- Carries the drive shaft of a belt axis. Datum: shaft axis at the middle of the main pulley; x toward the base, y along the shaft, z up; mm.
- Pulley: 39 over its flanges, 25 wide, fitted from the base side; set screws tightened from below. Its 20 wide belt leaves at z ±17.5.
- End plate at x 35.5: M5 screws at y ±20, z −1.5 and 16.5; 4 mm dowels at y ±20, z −13.5.
- Bearings: 6002 (32 × 9) from y 15.5 to 24.5, locating; 6001 (28 × 8) from −13.5 to −21.5, floating. The shaft enters from +y.
- Motor plate at y 32: M5 screws on a 48 square; 4 mm dowels at z ±23.
- A cap, 30 × 10, shuts the −y end.
- Loads pass above z 34; the motor lies below z −41.
- Pull: 1,344 N along x; 286 N down at y 53.
- Yearly: 400.

Two bearings 37.5 mm apart share a belt pull of 1,344 N, so their alignment comes first. I mill the housing from one 6061-T6 billet and bore both seats in one set-up.

A 28 mm bore runs right through and seats the floating 6001. From the motor plate's side a 32 mm bore stops at y 15.5, leaving a shoulder for the 6002; a circlip holds its other face.

The pulley's pocket opens toward the end plate: 27 mm wide for 25 mm of pulley, 51 mm high and 61 mm deep. Its rounded floor leads a new belt's end round the pulley and back out. A 7 mm hole underneath reaches the set screws.

The block is 71 × 64 × 60 mm, with its top at z 31, under the passing load. The belt presses it against the end plate, so four M5 threads 12 mm deep hold it. The flat joint there keeps the shaft square to the belt, and two dowels keep it level.

The part in FreeCAD (millimetres):

```python
"""Drive housing. The origin lies on the drive axis, but the constants ending in _Z count from the base's underside, 39.5 below it."""

import FreeCAD as App
import Part
from FreeCAD import Vector

DOWN = Vector(0, 0, -1)
AHEAD = Vector(1, 0, 0)
LEFT = Vector(0, 1, 0)
RIGHT = Vector(0, -1, 0)
SIDES = (-1, 1)
PITCH = {3: 0.5, 4: 0.7, 5: 0.8, 6: 1.0}
CORE = {3: 2.5, 4: 3.3, 5: 4.2, 6: 5.0}  # tap drills
RUN_OUT = 2.5  # pitches of drilled hole under a blind thread
LEAD_IN, POCKET_LEAD_IN = 0.3, 0.5
DOWEL, DOWEL_L = 4, 12  # ISO 2338
DOWEL_DEEP = DOWEL_L / 2 + 1
COVER_Z = 70.5
HOUSING_L, HOUSING_W, HOUSING_Z, HOUSING_CHAMFER = 71, 64, 10.5, 1.5
AXIS_Z = 39.5
HOUSING_GRID, HOUSING_THREAD = 48, 12  # M5 in both sides
OPENING_DEEP = 8
POCKET_W, POCKET_H, POCKET_DEEP, POCKET_R = 27, 51, 61, 8.5  # room of the drive pulley
POCKET_FLOOR_R = 8  # leads a belt's end round the pulley and back out
ACCESS_HOLE, ACCESS_X = 7, 4  # in the floor, for the pulley's set screws
HOUSING_SCREW_Y, HOUSING_SCREW_Z, HOUSING_DOWEL_Z = 20, (38, 56), 26  # the screws come through the end plate from the base's side
CASE_DOWEL = 23  # above and below the drive axis
CAP_D = 30
CAP_T = 2
CAP_L = OPENING_DEEP + CAP_T
FIXED_BEARING, SMALL_BEARING = (15, 32, 9, 20.4), (12, 28, 8, 17.1)  # a 6002 locates the drive shaft; a 6001 floats at its other end
HOUSING_CLIP = (33.7, 1.2, 1.3, 3.2, 5.4)
FIXED_IN = POCKET_W / 2 + 2
FIXED_OUT = FIXED_IN + FIXED_BEARING[2]
CLIP_Y = FIXED_OUT + 0.1  # end float: the circlip goes in whatever bore and bearing add up to
HOUSING_SCREWS = [(s * HOUSING_SCREW_Y, z) for z in HOUSING_SCREW_Z for s in SIDES]
HOUSING_DOWELS = [(s * HOUSING_SCREW_Y, HOUSING_DOWEL_Z) for s in SIDES]
CASE_BOLTS = [(a * HOUSING_GRID / 2, b * HOUSING_GRID / 2) for a in SIDES for b in SIDES]  # x and z from the drive axis
CASE_DOWELS = [(0, s * CASE_DOWEL) for s in SIDES]


def drilled(part, points, out, d, depth):
    return part.cut([Part.makeCylinder(d / 2, depth, Vector(*p), -out) for p in points])


def chamfered(part, points, out, d, size=LEAD_IN):
    return part.cut([Part.makeCone(d / 2 + size, d / 2, size, Vector(*p), -out) for p in points])


def tapped(part, points, out, size, depth):
    """A blind thread with its run-out."""
    part = drilled(part, points, out, size, depth)
    return drilled(part, points, out, CORE[size], depth + RUN_OUT * PITCH[size])


def reamed(part, points, out, d, depth):
    part = drilled(part, points, out, d, depth)
    return chamfered(part, points, out, d)


def housing_outline(z):
    x, y, c = HOUSING_L / 2, HOUSING_W / 2, HOUSING_CHAMFER
    corners = [(x, -y), (x, y), (c - x, y), (-x, y - c), (-x, c - y), (c - x, -y), (x, -y)]
    return Part.Face(Part.makePolygon([Vector(a, b, z) for a, b in corners]))


low, side = HOUSING_Z - AXIS_Z, HOUSING_W / 2
top, front = COVER_Z - AXIS_Z, HOUSING_L / 2

housing = housing_outline(low).extrude(Vector(0, 0, COVER_Z - HOUSING_Z))
rim = [e for e in housing.Edges if e.CenterOfMass.z > top - 0.01 and e.CenterOfMass.x < front - 0.01]
housing = housing.makeChamfer(HOUSING_CHAMFER, rim)

pocket_floor = front - POCKET_DEEP
pocket = Part.makeBox(POCKET_DEEP, POCKET_W, POCKET_H, Vector(pocket_floor, -POCKET_W / 2, -POCKET_H / 2))
pocket = pocket.makeFillet(POCKET_R, [e for e in pocket.Edges if e.BoundBox.XLength > 1])
pocket = pocket.makeFillet(POCKET_FLOOR_R, [e for e in pocket.Edges if e.CenterOfMass.x < pocket_floor + 0.01])
housing = housing.cut(pocket)
mouth = [
    e for e in housing.Edges
    if e.CenterOfMass.x > front - 0.01
    and abs(e.CenterOfMass.y) < POCKET_W / 2 + 0.01
    and abs(e.CenterOfMass.z) < POCKET_H / 2 + 0.01
]
housing = housing.makeChamfer(POCKET_LEAD_IN, mouth)
housing = drilled(housing, [(ACCESS_X, 0, low)], DOWN, ACCESS_HOLE, -low)

# H7 seats, each open to its own side: the 6001's right through, the 6002's to a shoulder
housing = drilled(housing, [(0, side, 0)], LEFT, SMALL_BEARING[1], HOUSING_W)
housing = drilled(housing, [(0, side, 0)], LEFT, FIXED_BEARING[1], side - FIXED_IN)
housing = chamfered(housing, [(0, side, 0)], LEFT, FIXED_BEARING[1], 1)
housing = reamed(housing, [(0, -side, 0)], RIGHT, CAP_D, CAP_L)
housing = chamfered(housing, [(0, CAP_L - side, 0)], RIGHT, SMALL_BEARING[1])
housing = drilled(housing, [(0, CLIP_Y + HOUSING_CLIP[2], 0)], LEFT, HOUSING_CLIP[0], HOUSING_CLIP[2])

for s in SIDES:
    housing = tapped(housing, [(x, s * side, z) for x, z in CASE_BOLTS], Vector(0, s, 0), 5, HOUSING_THREAD)
housing = reamed(housing, [(x, side, z) for x, z in CASE_DOWELS], LEFT, DOWEL, DOWEL_DEEP)
housing = tapped(housing, [(front, y, z - AXIS_Z) for y, z in HOUSING_SCREWS], AHEAD, 5, HOUSING_THREAD)
housing = reamed(housing, [(front, y, z - AXIS_Z) for y, z in HOUSING_DOWELS], AHEAD, DOWEL, DOWEL_DEEP)

result = housing.removeSplitter()
Part.show(result)
```
